A hinged cover has to snap shut, open with a thumb, and take a padlock with an 8 mm shackle. This part does all three. It swings on the box's side wall. Origin: its pivot; y points away from the cover's hinges, z outward.

- Pivot: a fixed bush, 8 mm diameter, for a 3 mm plate. An equal bush at z = 22 can serve as a stop.
- Cover: 1.5 mm sheet with its outer face at z = 50. A slot 7 mm wide, in line with the latch, runs from y = -32.5 to -4.5. The cover drops over the latch as it closes.
- A light tension spring pulls toward a post at y = 17, z = 34.
- The wall is 4 mm behind.
- A 150 N tug on the cover's free edge, 380 mm from the hinges, puts 150 x 380 / 347 = 164 N on the latch.
- Indoor use, 3,000 a year.

A flat 3 mm plate does the whole job, so it is only laser-cut, with one drilled hole for the spring's pin.

Its nose hooks 2.8 mm over the end of the cover's slot, with 0.8 mm of height to spare so that the cover can close fully. Swinging the latch 4 degrees moves the nose back 50.8 x sin 4° = 3.5 mm, enough to free it. The opening round the upper bush is 1.5 mm longer than the bush, which limits the swing to those 4 degrees.

Above the nose the edge slopes, so the closing cover pushes the latch aside by itself.

The head ends in an eye with a 10.5 mm hole, 11 mm above the cover. A shackle through it lies across the 7 mm slot, and the cover cannot lift past.

The neck under the nose is 19.2 mm wide and pulled 11.3 mm off its middle: 164 x 11.3 / (3 x 19.2² / 6) = 10 MPa, plus 3 MPa of tension. Soft DC01 is ample. The pivot hole is 8.2 mm, for free movement.

CAD program (FreeCAD, mm):

```python
"""Latch. Drawn in its own plane, about its pivot: x along the box, y up. The cover's slot rides down the slope and snaps under the nose."""

import FreeCAD as App
import Part
from FreeCAD import Vector
from math import cos, radians, sin

COVER_W = 190
DEPTH = 135
SHEET = 1.5
PLATE = 3
BACK = 39.5  # the box's back
TOP = BACK + DEPTH
LEAF = 1  # thickness of the hinge's leaf, between box and cover
BOX_W = COVER_W - 2 * (SHEET + LEAF)
WALL_X = BOX_W / 2 - SHEET
LATCH_SLOT, LATCH_SLOT_AT = (7, 28), (86, 141.5)
LATCH_EYE, LATCH_HEAD, LATCH_HOLE = (142.5, 11), 21, 10.5
BUSH_D = 8
BUSH_FLANGE = (16, 4)
BORE = 8.2
LATCH, LATCH_STOP = Vector(WALL_X - BUSH_FLANGE[1] - PLATE, 160, TOP - 50), 22  # its pivot, and the height of the upper bush above it
LATCH_BITE, LATCH_GAP, LATCH_SWING, LATCH_PIN = 2.8, 0.8, 4, (-17.5, 34)
PIN_HOLE = 4.9


def polar(r, angle):
    return Vector(r * cos(radians(angle)), r * sin(radians(angle)), 0)


cover = TOP - LATCH.z
eye = Vector(LATCH_EYE[0] - LATCH.y, cover + LATCH_EYE[1], 0)
throat = LATCH_SLOT_AT[1] + LATCH_SLOT[1] / 2 - 0.3 - LATCH.y
nose = throat + 0.3 + LATCH_BITE
hub, back, travel = 10, eye.x - 6.5, LATCH_STOP * radians(LATCH_SWING)

points = [Vector(-hub, 0, 0), Vector(hub, 0, 0), Vector(hub, LATCH_STOP + hub, 0),
          Vector(throat, cover - 8, 0), Vector(throat, cover + LATCH_GAP, 0),
          Vector(nose, cover + LATCH_GAP, 0), Vector(nose, cover + LATCH_GAP + 1.5, 0),
          eye + polar(LATCH_HEAD / 2, 20), eye + polar(LATCH_HEAD / 2, 200),
          Vector(back, cover, 0), Vector(back, LATCH_PIN[1] - 4, 0)]
body = Part.Face(Part.makePolygon(points + points[:1])).extrude(Vector(0, 0, PLATE))
head = Part.makeCylinder(LATCH_HEAD / 2, PLATE, eye)
pivot = Part.makeCylinder(hub, PLATE)
plate = body.multiFuse([head, pivot]).removeSplitter()

# slot for the upper bush
r = (BUSH_D + 1) / 2
x1, x2 = r - BUSH_D / 2, travel + BUSH_D / 2 - r  # centres of its ends
low, high = LATCH_STOP - r, LATCH_STOP + r
slot = Part.Wire([
    Part.LineSegment(Vector(x1, low, 0), Vector(x2, low, 0)).toShape(),
    Part.Arc(Vector(x2, low, 0), Vector(x2 + r, LATCH_STOP, 0), Vector(x2, high, 0)).toShape(),
    Part.LineSegment(Vector(x2, high, 0), Vector(x1, high, 0)).toShape(),
    Part.Arc(Vector(x1, high, 0), Vector(x1 - r, LATCH_STOP, 0), Vector(x1, low, 0)).toShape(),
])

result = plate.cut([
    Part.makeCylinder(LATCH_HOLE / 2, PLATE, eye),
    Part.makeCylinder(BORE / 2, PLATE),
    Part.makeCylinder(PIN_HOLE / 2, PLATE, Vector(*LATCH_PIN, 0)),
    Part.Face(slot).extrude(Vector(0, 0, PLATE)),
])
Part.show(result)
```
